On the drone's spine a satellite receiver with a compass sits in a pocket, and this piece closes it. It must let satellite signals through and must not disturb the compass.

Take the middle of the recess as datum, x aft. The recess is 90.4 x 38.4 mm with corners of 4.2 mm. Its floor is a ledge round a pocket 66 x 30 mm, centred at x = -8. Two M3 threaded posts end level with the ledge, at x = -36 and x = 20 on the centre line. A whip antenna with a base 14 mm across rises at x = 39.5 and leans about 8° aft of square; it stays in place when the pocket is opened.

Suction at 18 m/s is below 1 N. Expect sun, dew and frequent opening. 500 a year.

Metal would screen the receiver, so this is plastic. The load is under 1 N and the recess is flat, so a plain sheet is enough: ABS, 1.5 mm thick, laser-cut with no mould. Bare ABS turns brittle in the sun, so I take sheet with an ASA layer on its outer face.

The outline is 90 x 38 mm with 4 mm corners, which leaves 0.2 mm all round in the recess. The sheet rests on the ledge, and two 3.4 mm holes at x = -36 and x = 20 take M3 screws into the posts. The screws must be A4 stainless: ordinary steel ones, so near, would disturb the compass.

The antenna stays put, so a closed hole would trap the cover. I cut a notch instead, 16 mm wide and open at the aft edge, with its round end centred on the antenna at x = 39.5. It clears the 14 mm base by 1 mm, enough for the lean within the sheet's thickness, and the cover lifts straight off.

The model, in build123d:

```python
"""Rear cover."""

from build123d import *

CUT = Mode.SUBTRACT
SIDES = (-1, 1)  # forward and aft of the pocket's middle
REAR_COVER = (90, 38)
SPINE_COVER_T = 1.5
GNSS_POST_X = 28
GNSS_BAY_X = -8
MAST_NOTCH = (39.5, 16)  # x and width, in the rear cover
CLEAR = {2: 2.4, 2.5: 2.9, 3: 3.4, 4: 4.5}

x, width = MAST_NOTCH
with BuildPart() as cover:
    with BuildSketch():
        RectangleRounded(*REAR_COVER, 4)
        with Locations([(GNSS_BAY_X + s * GNSS_POST_X, 0) for s in SIDES]):
            Circle(CLEAR[3] / 2, mode=CUT)
        with Locations((x + width / 2, 0)):
            SlotCenterToCenter(width, width, mode=CUT)
    extrude(amount=SPINE_COVER_T)

result = cover.part
```
